The column of this machining centre is a welded box that carries a long overhanging beam. I need its rear and lower wall.

Depths run back from the saddle's front face, heights from the floor.
- Two upright side plates, 12 thick, have inner faces 176 apart. Their edge runs through depth/height (25,110), (325,110), (705,520) and (705,1210).
- The saddle's rear face is at depth 25. The top plate's underside is at 1210.
- The front wall is 12 thick, from depth 25.

When the column brakes, the beam twists the box about the vertical with about 11 kNm. All joints are welded from outside; the inside is closed and out of reach. The box must stay stiff, as its twist shows at the tool. 200 a year.

Twist is what counts, and a box resists twist only when it is closed all round. This wall therefore runs unbroken from the saddle, under the column and up to the top plate.

One strip of S235, 176 wide and 8 thick, is laser-cut and folded twice, with 12 mm inside radius. Three separate plates would add two cross seams. At the upright part the box encloses 188 x 658 mm between wall middles, so the shear flow is 11,000,000 / (2 x 123,700) = 44 N/mm, or under 6 MPa in 8 mm. Strength is ample, and the thickness serves stiffness.

The strip follows the side plates' edge about 12 mm inside it. That step gives an open corner for a fillet weld from outside along both sides. The box is painted after welding.

The model, in OpenSCAD:

```openscad
// Column back.

$fn = 96;

SADDLE_THICK = 25;
COLUMN_WALL = 12;
COLUMN_TOP = 1210;
COLUMN_BACK = 705;
BEAM = [200, 280, 10, 15];
COLUMN_INSIDE = BEAM[0] - 2 * COLUMN_WALL;

thick = 8;
inside = 12;    // bend radius on the inside of the fold
bottom = 122;
margin = 50;    // carries the outline past the sheet's two ends

// The area in front of the sheet, with the bends rounded to their outside radius.
module outline() {
    offset(r = inside + thick)
        offset(delta = -(inside + thick))
            polygon([
                [SADDLE_THICK - margin, bottom],
                [320, bottom],
                [COLUMN_BACK - 12, 525],
                [COLUMN_BACK - 12, COLUMN_TOP + margin],
                [SADDLE_THICK - margin, COLUMN_TOP + margin]
            ]);
}

// The section of the folded sheet, cut square at both ends.
module folded() {
    intersection() {
        difference() {
            outline();
            offset(delta = -thick) outline();
        }
        translate([SADDLE_THICK, 0])
            square([COLUMN_BACK, COLUMN_TOP]);
    }
}

module column_back() {
    rotate([90, 0, 90])
        linear_extrude(height = COLUMN_INSIDE, center = true)
            folded();
}

column_back();
```
